The upper end of a hydraulic damper in a prosthetic knee needs a joint to the thigh. All distances are from the centre of its pin.
- Pin: 10 mm, in a pressed bush 12 outside and 15 long.
- Fork: 19.2 mm between its arms, with a 1 mm washer on each side of the joint; its floor is 9.7 mm away.
- Rod: 8 mm, its shoulder 13 mm below the pin, with an M6 stud 6.8 mm long.
- With the damper fully closed, the joint dips into a round recess, 18 mm across, whose rim is then 10.7 mm below the pin and whose floor is 13.7 below.
- Load: up to 7.4 kN of push; the direction reverses in every stride.
- Exposed to rain and sweat. Quantity: 1,000 a year.

Little room and 7.4 kN point to steel: 42CrMo4, milled and nickel-plated against sweat.

The eye is 17 mm wide, which fills the fork with its two washers and leaves 0.2 mm of play. Its outer radius of 9 mm clears the fork's floor by 0.7 mm and leaves 3 mm of steel round the bush, or 2.7 mm under its ends, where the taper below the pin cuts in. The rod's M6 hole opens under the bush just where the push lands and takes 28 mm² of its backing, so the push spreads over the rest as 7,400 / (10 × 15 − 28) = 61 MPa. The bush, of steel lined with bronze and PTFE, bears about 140 MPa in slow movement.

Below the pin the eye narrows on all four sides to a foot 10 mm square, 13 mm down, where the rod's shoulder bears. At the recess's rim the tapered corners are about 8.5 mm from the centre line, inside its 9 mm radius, and the foot stops 0.7 mm above its floor. A full-width block would strike the rim before the damper had closed.

The M6 hole runs from the foot into the bush's seat, which gives 7 mm of thread for the 6.8 mm stud. The rod is tightened onto its shoulder and its thread set with locking compound, or the reversing load could unscrew it.

The model, in FreeCAD:

```python
"""Rod eye."""

import math
import FreeCAD as App
import Part
from FreeCAD import Vector

EYE_R = 9
EYE_W = 17
EYE_SEAT = 12
ROD_THREAD = 6
EYE_NECK, EYE_FOOT, EYE_TAPER = 13, 10, 30


def mirrored(half):
    """The corners of an outline that is the same on both sides of x = 0, from its right half."""
    return [*half, *((-x, y) for x, y in half[::-1])]


def drilled(d, depth):
    """A hole that goes down from z = 0."""
    return Part.makeCylinder(d / 2, depth, Vector(0, 0, -depth))


def eye_bore(width):
    """The seat of an eye's bushes, along x."""
    r, end, chamfer = EYE_SEAT / 2, width / 2, 0.3
    half = [(end, 0), (end, r + chamfer), (end - chamfer, r)]
    points = [Vector(x, 0, z) for x, z in mirrored(half)]
    section = Part.Face(Part.makePolygon([*points, points[0]]))
    return section.revolve(Vector(0, 0, 0), Vector(1, 0, 0), 360)


def eye_side():
    """The outline round the eye and its foot, at the low x end."""
    x = -EYE_W / 2
    # The flank leaves the corner of the foot and touches the eye at this angle
    touch = math.atan2(-EYE_NECK, EYE_FOOT / 2) + math.acos(EYE_R / math.hypot(EYE_FOOT / 2, EYE_NECK))
    y, z = EYE_R * math.cos(touch), EYE_R * math.sin(touch)
    right, left = Vector(x, y, z), Vector(x, -y, z)
    foot_left, foot_right = Vector(x, -EYE_FOOT / 2, -EYE_NECK), Vector(x, EYE_FOOT / 2, -EYE_NECK)
    edges = [
        Part.Arc(right, Vector(x, 0, EYE_R), left).toShape(),
        Part.LineSegment(left, foot_left).toShape(),
        Part.LineSegment(foot_left, foot_right).toShape(),
        Part.LineSegment(foot_right, right).toShape(),
    ]
    return Part.Face(Part.Wire(edges))


EYE_BACK = [(EYE_FOOT / 2, -EYE_NECK), (EYE_W / 2, (EYE_W - EYE_FOOT) / 2 / math.tan(math.radians(EYE_TAPER)) - EYE_NECK), (EYE_W / 2, EYE_R + 1)]

eye = eye_side().extrude(Vector(EYE_W, 0, 0))
back = [Vector(x, -EYE_R - 1, z) for x, z in mirrored(EYE_BACK)]
eye = eye.common(Part.Face(Part.makePolygon([*back, back[0]])).extrude(Vector(0, 2 * (EYE_R + 1), 0)))
eye = eye.cut(eye_bore(EYE_W))
eye = eye.cut(drilled(ROD_THREAD, EYE_NECK))

result = eye.removeSplitter()
Part.show(result)
```
